Job: the hand knob that sets cutting height on a robotic mower. Users give it up to 17 turns, sometimes with wet or gloved fingers.

Datum is the top of a steel washer, 20 mm outside, on which the knob runs. A 10 mm steel shaft rises 15 mm above it, with a 3 mm cross hole at 4 mm height. The knob must pass its torque to that shaft, and carry the cutter's 20 N down onto the washer. Users may force it to 3 N m at the end of travel.

The control panel lies 4 mm below the datum. A cover's rib stands 25 mm above it, and comes down to 22 mm when pressed. Other controls leave 55 mm of radius free. Expect damp and up to 40 °C. Make 40 a year.

Seventeen turns with wet fingers call for a wide grip. I use 64 mm, with twelve scallops 3 mm deep. The grip is 12 mm thick and sits on an 8 mm high hub, which puts its underside 12 mm above the panel, so fingertips fit below the edge. The total of 20 mm leaves 2 mm under the pressed cover.

The hub is 24 mm across and runs on the washer. A 3 mm pin through hub and shaft passes the torque. At 3 N m, each end presses with about 3,000 / 17 = 176 N on 21 mm² of plastic, or 8 MPa, which PETG bears.

The 10.2 mm bore is 16 mm deep, 1 mm more than the shaft needs, and 4 mm of closed top covers it. Printed in PETG with the grip on the bed, the narrower hub rises without support and no tool is needed.

CAD program (CadQuery, mm):

```python
"""Height knob."""

import cadquery as cq

LEAD_D = 12
SCREW_Z = 181
SCREW_STEPS = [(9.5, 7), (LEAD_D, 46), (9.5, 49), (20, 52.7), (10, 78)]  # tip, thread, relief, collar, journal
KNOB_Z, KNOB_HUB, KNOB_GRIP, KNOB_FLUTES, KNOB_PIN = 244, (24, 8), (64, 12), 12, (3, 4)  # the pin's diameter and height

top = KNOB_HUB[1] + KNOB_GRIP[1]

hub = cq.Workplane("XY").circle(KNOB_HUB[0] / 2).extrude(KNOB_HUB[1]).faces("<Z").edges().chamfer(1)
grip = (
    cq.Workplane("XY", origin=(0, 0, KNOB_HUB[1]))
    .circle(KNOB_GRIP[0] / 2)
    .extrude(KNOB_GRIP[1])
    .edges("%CIRCLE")
    .chamfer(1)
)
flutes = (
    cq.Workplane("XY")
    .polarArray(KNOB_GRIP[0] / 2 + 2.5, 15, 360, KNOB_FLUTES)
    .circle(5.5)
    .extrude(top)
)
bore = (
    cq.Workplane("XY")
    .circle((SCREW_STEPS[-1][0] + 0.2) / 2)
    .extrude(SCREW_Z + SCREW_STEPS[-1][1] + 1 - KNOB_Z)
)
pin_hole = (
    cq.Workplane("YZ", origin=(0, 0, KNOB_PIN[1]))
    .circle(KNOB_PIN[0] / 2 + 0.1)
    .extrude(KNOB_GRIP[0] / 2, both=True)
)

result = hub.union(grip).cut(flutes).cut(bore).cut(pin_hole)
```
